A radial fan blows cooling air into a compressor's machine room. This bracket holds its motor in front of an upright sheet wall.

Datum: the point where the fan's axis meets the wall.

- Wall: two M6 threads, 192 mm to either side of the axis, on a line that rises 30° from the horizontal.
- Wheel: diameter 280 mm; it reaches 116 mm out from the wall and blows outward all round, so little may stand in its way.
- Motor: its mounting face looks away from the wall, 135.5 mm out. It has four M6 threads at radius 29 mm, two on the line of the wall threads and two square to it, a central spigot 26 mm wide and 6 mm high, and a 9.5 mm cable bush at radius 33 mm, midway between two threads.
- Load: motor and wheel weigh 4.3 kg and turn at 2,700 rpm.
- Air: up to 40 °C at the inlet, with fine wood dust.
- 1,500 brackets a year.

The motor must hang in front of its own wheel, so the bracket has to reach round the wheel and still let the air out. One strap of 3 mm galvanised sheet, laser cut and bent four times, does that and needs no paint.

- **Legs.** They stand 348 mm apart inside, 34 mm clear of the wheel. Two legs 40 mm wide block 80 of 1,093 mm of circumference, about 7%.
- **Strength.** The fan weighs 42 N, of which 21 N pushes along the strap. With the feet taken as hinges, each leg's upper bend sees 10.5 × 135 / (40 × 3² / 6) = 24 MPa, which is low for steel.
- **Middle.** Two of the motor's screws lie outside a 40 mm strip, so the strap widens to 88 mm there.
- **Holes.** A 32 mm eye clears the spigot, and a 10 mm hole lets the cable bush through.
- **Feet.** They turn outward, so both wall screws can be reached past the wheel.

The part in OpenSCAD (millimetres):

```openscad
// Fan strap. The origin is the datum; z points away from the wall, and x runs along the line of the wall threads.

$fn = 96;

CLEARANCE = 6.6;  // M6
STRAP_W = 40;
STRAP_SPAN = 354;
STRAP_H = 138.5;
STRAP_T = 3;
STRAP_FOOT_R = 192;
FAN_SCREW_R = 29;
STRAP_HUB = [92, 32, 88];  // the strap widens under the motor: lengths at the strap and at the rim, and width
STRAP_EYE = 32;
LEAD_HOLE = 10;
FAN_LEAD = [33, 45];  // radius and angle at which the cable leaves the motor

half = STRAP_SPAN / 2;
foot = STRAP_FOOT_R + 4 * STRAP_T;
root = STRAP_HUB[0] / 2;
tip = STRAP_HUB[1] / 2;
reach = STRAP_HUB[2] / 2;
eps = 0.1;

function polar(r, angle) = r * [cos(angle), sin(angle)];
function way(a, b) = (b - a) / norm(b - a);
function left(w) = [-w[1], w[0]];

// A rounded square corner at p, between the directions a (in) and b (out).
function bend(p, a, b, r) =
    let (steps = $fn / 4)
    [for (k = [0:steps])
        let (t = 90 * k / steps)
        p + r * (b - a + a * sin(t) - b * cos(t))];

// One side of a folded sheet, at a distance d to the left of the path.
function fold_side(path, d, r_left, r_right) =
    let (
        n = len(path) - 1,
        ways = [for (k = [0:n - 1]) way(path[k], path[k + 1])]
    )
    [
        path[0] + d * left(ways[0]),
        for (k = [1:n - 1])
            let (a = ways[k - 1], b = ways[k])
            each bend(path[k] + d * (left(a) + left(b)), a, b,
                      left(a) * b > 0 ? r_left : r_right),
        path[n] + d * left(ways[n - 1])
    ];

// The section of a folded sheet with square bends: the metal lies left of the path, and each bend has an inside radius of t.
module fold_section(path, t) {
    other = fold_side(path, t, t, 2 * t);
    polygon(concat(
        fold_side(path, 0, 2 * t, t),
        [for (k = [len(other) - 1:-1:0]) other[k]]
    ));
}

module hole(place, d) {
    translate([place[0], place[1], -eps])
        cylinder(d = d, h = STRAP_H + 2 * eps);
}

module strap() {
    difference() {
        union() {
            rotate([90, 0, 0])
                linear_extrude(STRAP_W, center = true)
                    fold_section([
                        [foot, STRAP_T], [half, STRAP_T], [half, STRAP_H],
                        [-half, STRAP_H], [-half, STRAP_T], [-foot, STRAP_T]
                    ], STRAP_T);

            hub = [[root, STRAP_W / 2], [tip, reach], [-tip, reach], [-root, STRAP_W / 2]];
            translate([0, 0, STRAP_H - STRAP_T])
                linear_extrude(STRAP_T)
                    polygon(concat(hub, -hub));
        }
        hole([0, 0], STRAP_EYE);
        hole(polar(FAN_LEAD[0], FAN_LEAD[1]), LEAD_HOLE);
        for (k = [0:3])
            hole(polar(FAN_SCREW_R, 90 * k), CLEARANCE);
        for (x = [-STRAP_FOOT_R, STRAP_FOOT_R])
            hole([x, 0], CLEARANCE);
    }
}

strap();
```
